One seal has to close two joints under a robotic mower: round the cutter motor's face, and round the hole in the floor through which that motor stands. Datum: motor axis, mm.

- The Ø42 motor face and the floor's seat lie in one plane. The floor's hole is Ø44, with a notch for the loom that reaches 30 from the axis on one side.
- A flange presses from below. Its free recess runs from radius 17.7 to 36.1.
- Hard stops hold the flange 2 from the motor and the floor. Three of them are Ø7 collars on Ø61, 120° apart; their screws enter blind holes. The notch lies midway between two.
- Flung wet grass, hose water, motor vibration.
- 100,000 a year.

Because motor face and floor are level, a single flat ring can bridge the gap between them. I cut it from 3 mm closed-cell EPDM foam, which the stops press to 2 mm.

The 36 mm bore leaves a band 3 mm wide on the motor's face, from radius 18 to 21. The 72 mm outside fits the recess and leaves nearly 6 mm of seal beyond the loom notch, the widest part of the opening.

Three 7.4 mm holes clear the collars by 0.2 mm all round. They pierce the seal, but the screws end in blind holes, so no path leads inside. About 1.8 mm of foam remains outside each hole, which is enough to keep the ring in one piece while it is laid in place.

A steel-rule die cuts outline and holes together.

The model, in OpenSCAD:

```openscad
// Cutter gasket. Seals the motor's face and the chassis' seat round it

$fn = 96;

GASKET_T = 3;
SPACER_D = 7;
GASKET_NOTCH = SPACER_D / 2 + 0.2;
MODULE_PCD = 61;
CUTTER_GASKET = [36, 72];  // bore and outside

module around(radius, count, first = 0) {
    for (k = [0 : count - 1])
        rotate(first + 360 * k / count)
            translate([radius, 0])
                children();
}

linear_extrude(GASKET_T)
    difference() {
        circle(d = CUTTER_GASKET[1]);
        circle(d = CUTTER_GASKET[0]);
        around(MODULE_PCD / 2, 3, 30)
            circle(GASKET_NOTCH);
    }
```
